Holds the seven largest drills in a case and swings them upright. Datum: pivot axis, rack upright.
- Drills 10.49, 10.26, 10.08, 9.80, 9.58, 9.35 and 9.09 mm, 124 to 133.4 long; 25 mm must stand clear. They go in freely and stay parallel.
- Pivots: 5 mm journals; the sides run between faces 96.6 and 98.8 apart.
- Link: 1.2 mm wire, two ends pointing inward, tips 6 apart, legs 20 apart; axis 27 behind, 58.8 up. Pulls 55 N.
- Lifts the next rack by its 100 mm wide foot, with a face 10.6 behind the axis, about 12 below.
- Open: leans back 8°, stopped by a floor 22.2 below the axis.
- Shut: turned 91.5° forward from upright, between the next rack, 10.6 above the axis, and the lid, 28 above.
- Plain strip for lettering, 7 mm high.
- 50,000 a year; press shop.

One blank of 0.6 mm DC01 steel, pierced and folded in a progressive die, makes the whole rack. The metal of the front window folds back as a second pierced shelf, so each drill has two guides 13.7 mm apart overall. Holes are 0.2 to 0.3 mm over the drill, because paint takes 0.06 mm; webs are about 2.5 mm.

The shanks stand on a foot 19 mm below the axis and the top is 77 mm above it, which leaves 28 mm of the shortest drill to grip. Between shelf and top is an 11 mm plain strip.

The shelf ends in a stiffening flange. A 14 mm curl under it, 1.5 mm in bore, takes the link's ends. An ear from each cheek is spot-welded to the flange and ties it to the sides.

The cheeks are 98.2 mm over their outer faces, with 5.2 mm pivot holes. Below the pivot their front edges lift the next rack, and 6 mm heels, cut at 8°, land flat on the floor.

CAD program (CadQuery, mm):

```python
"""Rear rack."""

from math import cos, radians, sin, tan
import cadquery as cq

T = 0.6  # sheet, and the inside radius of its bends
BEND = 2 * T  # outside radius
PIVOT_Z = 22.8
CURL = 290
SLIT = 0.7  # punched beside bent tabs
half, front, back, top, shelf, row, span, lean = 49.1, 11.6, 28.6, 77, 63.3, 19.8, 85, 8
eyelet = (20.5, 56.5, 7)
sill, foot, sole, knee, neck = 37.5, -19, 80, 11, 30
drills = (10.49, 10.26, 10.08, 9.80, 9.58, 9.35, 9.09)  # Z to T
DRILL_PLAY, LIP, STILE, CHEEK_DROP, FOOT_R = 0.25, 2, 3.6, 1.4, 2
ARM_R = 4.5  # round the pivot
LIFT_Y, LIFT_Z = front - 1, -15  # below their arms the rear cheeks stand proud of the panel, and lift the middle rack by its toe
FLANGE_Y, FLANGE_Z, EYE_W, EYE_BORE, EYE_Z = back - T, 59.8, 14, 1.5, 58.8  # a flange stiffens the rear shelf; the link turns in a curl under it
EAR_X, EAR_H = 31, 9.4  # an ear on each cheek is spot-welded behind the flange's deep ends, through the window
EAR_Z = shelf - T - EAR_H
FLANGE_GAP = [(EAR_X, EAR_Z), (EAR_X, FLANGE_Z), (EYE_W / 2, FLANGE_Z), (EYE_W / 2, EYE_Z)]
HEEL_L, HEEL_Y = 6, (PIVOT_Z - T + foot * cos(radians(lean))) / sin(radians(lean))  # the rear cheeks stop flat on the floor
BUSH_D = 5
BUSH_PLAY = 0.2
PIVOT_D = BUSH_D + BUSH_PLAY


def both_sides(right):
    return [*right, *[(-x, z) for x, z in right[::-1]]]


def fold(workplane, points, radius):
    """The profile of a strip of sheet along a mid-line of points, with an inside bend radius."""
    points = [cq.Vector(*p) for p in points]
    ways = [(b - a).normalized() for a, b in zip(points, points[1:])]
    r = radius + T / 2
    line = [(points[0], ways[0])]
    for p, before, after in zip(points[1:], ways, ways[1:]):
        line += [(p - before * r, before), (p + after * r, after)]
    line.append((points[-1], ways[-1]))
    left = [(p.x - w.y * T / 2, p.y + w.x * T / 2) for p, w in line]
    right = [(p.x + w.y * T / 2, p.y - w.x * T / 2) for p, w in line][::-1]

    profile = workplane.moveTo(*left[0])
    for side in (left, right):
        if side is right:
            profile = profile.lineTo(*right[0])
        for k, p in enumerate(side[1:]):  # straights and bends take turns
            profile = profile.tangentArcPoint(p, relative=False) if k % 2 else profile.lineTo(*p)
    return profile.close()


def drill_holes():
    """(x, diameter) of each hole, with equal webs between them."""
    sizes = [round(d + DRILL_PLAY, 1) for d in drills]
    web = (span - sum(sizes)) / (len(sizes) - 1)
    return [(sum(sizes[:k]) + k * web + d / 2 - span / 2, d) for k, d in enumerate(sizes)]


y, edge, shelf_w = front + T / 2, half - BEND, 2 * (half - STILE - BEND)
root, cheek_top = front + BEND, top - CHEEK_DROP

# The cheek's lower end reaches to the pivot and clears the shut lid
cheek = (
    cq.Workplane("YZ", origin=(half, 0, 0))
    .moveTo(0, ARM_R)
    .threePointArc((-ARM_R, 0), (0, -ARM_R))
    .lineTo(LIFT_Y, -ARM_R)
    .lineTo(LIFT_Y, LIFT_Z)
    .lineTo(HEEL_Y - HEEL_L, foot - HEEL_L * tan(radians(lean)))
    .lineTo(HEEL_Y, foot)
    .lineTo(back, 9 * ARM_R)
    .lineTo(back, cheek_top)
    .lineTo(root, cheek_top)
    .lineTo(root, knee - 1.5)
    .close()
    .extrude(-T)
    .moveTo(0, 0).circle(PIVOT_D / 2)
    .moveTo(*eyelet[:2]).circle(eyelet[2] / 2)
    .cutBlind(-T)
)

# bend to the cheek
bend = fold(
    cq.Workplane("XY", origin=(0, 0, knee)),
    [(edge - T, y), (half - T / 2, y), (half - T / 2, root + T)],
    T,
).extrude(cheek_top - knee)

# ear
slot = cq.Workplane("XY", origin=(half, back, EAR_Z + EAR_H / 2)).box(
    BEND, 2 * (back - FLANGE_Y + T / 2), EAR_H + 2 * SLIT
)
ear = fold(
    cq.Workplane("XY", origin=(0, 0, EAR_Z)),
    [(half - T / 2, FLANGE_Y - T), (half - T / 2, FLANGE_Y + T), (EAR_X, FLANGE_Y + T)],
    T,
).extrude(EAR_H)
cheek = cheek.union(bend).cut(slot).union(ear)

# front panel and its window
window, heel = half - STILE, foot + FOOT_R + T
waist = max(heel, -ARM_R - 1.5)
outline = [(sole / 2, heel), (sole / 2, waist), (neck, waist), (neck, knee), (edge, knee), (edge, top - BEND)]
opening = [(window, sill), (window, shelf + BEND + T), (window - BEND, shelf + BEND + T), (window - BEND, shelf + BEND)]
panel = (
    cq.Workplane("XZ", origin=(0, front, 0))
    .polyline(both_sides(outline)).close()
    .polyline(both_sides(opening)).close()
    .extrude(-T)
)

# top, with its lip
z = top - T / 2
top_strip = (
    fold(cq.Workplane("YZ"), [(y, z - BEND), (y, z), (back - T / 2, z), (back - T / 2, top + LIP)], T)
    .extrude(edge, both=True)
    .edges("|Y").edges(">Z").fillet(BEND)
)
top_plate = cq.Workplane("XY", origin=(0, (front + back) / 2, z)).box(
    2 * half, back - front - 2 * (BEND + T), T
)

# second row of holes on a shelf, folded back out of the window
z = shelf + T / 2
flange_gap = (
    cq.Workplane("XZ", origin=(0, FLANGE_Y, 0))
    .polyline(both_sides(FLANGE_GAP)).close()
    .extrude(T / 2, both=True)
)
shelf_strip = (
    fold(cq.Workplane("YZ"), [(y, z + BEND), (y, z), (FLANGE_Y, z), (FLANGE_Y, EAR_Z)], T)
    .extrude(shelf_w / 2, both=True)
    .cut(flange_gap)
)
curl_r = (EYE_BORE + T) / 2
curl = (
    cq.Workplane("XY", origin=(0, FLANGE_Y, EYE_Z))
    .rect(EYE_W, T)
    .revolve(CURL, (0, -curl_r, 0), (-1, -curl_r, 0))
)

holes = cq.Workplane("XY", origin=(0, 0, shelf))
for x, d in drill_holes():
    holes = holes.moveTo(x, row).circle(d / 2)
holes = holes.extrude(top - shelf)

# foot, on which the shanks stand
z = foot + T / 2
foot_strip = fold(
    cq.Workplane("YZ"), [(y, z + FOOT_R + T), (y, z), (HEEL_Y - 2, z)], FOOT_R
).extrude(sole / 2, both=True)

result = (
    panel
    .union(cheek)
    .union(cheek.mirror("YZ"))
    .union(top_strip)
    .union(top_plate)
    .union(shelf_strip)
    .union(curl)
    .cut(holes)
    .union(foot_strip)
)
```
